Wide gear blanks need support near the arbor while they are cut. Three of these parts stand on the arbor's steel flange, evenly spaced at 42 mm from its axis, and the blank rests on their tops. The flange is 15 mm thick and may be drilled and tapped.

Heights from the flange's top: a 56 mm step of the arbor ends at 40 mm, and clamping studs further out end at 31 mm. The blank must clear both. All three must support it at one height. In the worst case a single one takes 9 kN, the blank's weight and the cutting force together. They get oil and chips, and are removed for small work. That makes 360 a year.

The blank has to lie above 40 mm, so I make the body 54 mm tall, which leaves 14 mm over the arbor's step for chips and fingers. At 18 mm diameter it stands 5 mm clear of that step.

With a 1 mm chamfer the top face is 16 mm across, or 201 mm². All 9 kN on one pin gives 45 MPa there, which C45 carries without hardening.

Because they come out for small work, they screw in: an M10 thread, 12 mm long overall, stays inside the 15 mm flange. Next to the body the thread is relieved to 7.7 mm over 2.7 mm. The shoulder can then pull down flat on the flange, and the shoulder, not the thread, sets the height. Each pin is turned from bar, but that alone doesn't make the three lengths agree: at the general tolerance of ±0.3 mm two pins could differ by 0.6 mm and tilt the blank. So they are turned 0.5 mm too tall, with a 1.5 mm chamfer on top, which leaves even the shortest 0.2 mm to grind, and the three of a set are screwed into a flat plate and ground together to 54 mm, equal within 0.01 mm. The model doesn't have this allowance yet: its body is still 54 mm tall, with a 1 mm chamfer on top.

A round, smooth body can't be properly tightened or taken out: an oily one gives neither hand nor spanner a hold. So the pin has two milled flats, 15 mm across, from 42 to 52 mm above the flange, where a spanner passes over the arbor's step and the studs. Between the flats 234 mm² of section is left, still more than the top face has.

CAD program (FreeCAD, mm):

```python
"""Rest pin."""

import FreeCAD as App
import Part
from FreeCAD import Vector

start = -12
edge = 1

shank = Part.makeCylinder(10 / 2, -2.7 - start, Vector(0, 0, start))
neck = Part.makeCylinder(7.7 / 2, 2.7, Vector(0, 0, -2.7))
head = Part.makeCylinder(18 / 2, 54)
pin = shank.multiFuse([neck, head]).removeSplitter()

# edge chamfers both ends
ends = [e for e in pin.Edges
        if abs(e.CenterOfMass.z - start) < 0.01 or abs(e.CenterOfMass.z - 54) < 0.01]
result = pin.makeChamfer(edge, ends)

# two flats, 15 across, for a spanner that passes over the arbor's step
for x in (7.5, -12.5):
    result = result.cut(Part.makeBox(5, 20, 10, Vector(x, -10, 42)))
Part.show(result)
```
